In a four-pole relay, this part of the magnetic circuit tilts 2.6° when the coil is energised and carries a plastic carrier with the contact blades.

Datum: the hinge line, at the upper front edge of the yoke, and the part's rear face when closed.

- Yoke: 1.5 mm thick. Two ears, from 5.4 to 8.8 mm either side of centre, project 1.1 mm forward and form the hinge.
- Core: its 8 mm face is centred 10.4 mm below the hinge. Its section is 12.6 mm², which must not be throttled.
- Carrier, in front: two 1.5 mm studs at ±4 mm, 4.4 mm below the hinge, and a 1.2 mm pip on the centreline, 6.7 mm below. All pass through to the rear.
- Return spring: 3 mm across, 0.35 mm wire, pulls backward with about 2.5 N, 3.9 mm above the hinge.
- Live blades: 2.8 mm in front of the datum, up to 4.2 mm above the hinge. Keep this part and the spring 1.6 mm away.
- A hand test pushes down on the carrier with up to 6.5 N.
- 2,000,000 a year.

Flux, hinge and spring hook can all come from one flat blank with a single bend, so the part is stamped from DC01. Annealing makes the steel magnetically soft, and 5 µm of nickel protects it.

The plate is 1.2 mm thick, which leaves 1.6 mm to the live blades. Between the hinge notches it is 10.6 mm wide: 10.6 × 1.2 = 12.7 mm², just above the core's section.

The notches are 1.6 mm high for the 1.5 mm ears. They widen at their inner ends, so that the rounded corners stay clear of the ears. The strips above them rest on the ears and take the 6.5 N push.

The plate is 14 mm wide and covers the core's face to within 0.1 mm of its lower edge. The cut lower corners pass 1.1 mm outside that face.

The tail is bent back by 30° and has a 1.5 mm neck for the spring. On a straight tail the hook would come within 1.2 mm of the blades; bent, it keeps 2 mm. Holes for studs and pip have 0.1 mm of play.

CAD program (CadQuery, mm):

```python
"""Armature. The origin is on the hinge line, in the rear face; Z points down and Y to the rear."""

from math import radians
import cadquery as cq

PLAY = 0.1
SIDES = (-1, 1)
IRON = 1.5
BEND_K = 0.38
EAR_X = 5.4
NECK = 1.5
PLATE_T, PLATE_W, PLATE_Z, NOTCH_Z, RELIEF = 1.2, 14, (-1.5, 14.3), (0, IRON + PLAY), 0.25
TAIL_W, TAIL_Z, TAIL_BEND, TAIL_R, TAIL_NECK = 3, -1.9, 30, 1.2, 1  # the tail is bent back, away from the live blades
TAIL_L = radians(TAIL_BEND) * (TAIL_R + BEND_K * PLATE_T)
PLATE_R, PIP_Z, PIP_D = 0.3, 6.7, 1.2
STUDS = [(s * 4, 4.4) for s in SIDES]
STUD_D = 1.5


def both_sides(half):
    """A symmetric outline from its right half."""
    return half + [(-u, v) for u, v in reversed(half)]


def armature_outline():
    """The flat blank. The hinge notches widen inward, so that their corners clear the yoke's ears."""
    w, t, notch, hook = PLATE_W / 2, TAIL_W / 2, EAR_X - PLAY, TAIL_Z - TAIL_L - TAIL_NECK
    (top, end), (low, high) = PLATE_Z, NOTCH_Z
    tail = [(t, hook - 1.8), (t, hook - 0.6), (NECK / 2, hook - 0.6), (NECK / 2, hook + 0.6), (t, hook + 0.6)]
    return both_sides([*tail, (t, top), (w, top), (w, low), (notch, low - RELIEF), (notch, high + RELIEF), (w, high), (w, end - 5), (w - 3.5, end)])


blank = (
    cq.Workplane("XZ")
    .polyline(armature_outline()).close()
    .extrude(PLATE_T)
    .edges("|Y").fillet(PLATE_R)
    .cut(cq.Workplane("XZ").pushPoints(STUDS).circle((STUD_D + PLAY) / 2).extrude(PLATE_T))
    .cut(cq.Workplane("XZ").center(0, PIP_Z).circle((PIP_D + PLAY) / 2).extrude(PLATE_T))
)

below = cq.Workplane("XY", origin=(0, 0, TAIL_Z)).rect(2 * PLATE_W, 2 * PLATE_W).extrude(-PLATE_W)
plate = blank.cut(below)
bend = (
    cq.Workplane("XY", origin=(0, 0, TAIL_Z))
    .center(0, -PLATE_T / 2)
    .rect(TAIL_W, PLATE_T)
    .revolve(TAIL_BEND, (0, TAIL_R + PLATE_T / 2), (1, TAIL_R + PLATE_T / 2))
)
tail = (
    blank.intersect(below.translate((0, 0, -TAIL_L)))
    .translate((0, 0, TAIL_L))
    .rotate((0, TAIL_R, TAIL_Z), (1, TAIL_R, TAIL_Z), TAIL_BEND)
)

result = plate.union(bend).union(tail)
```
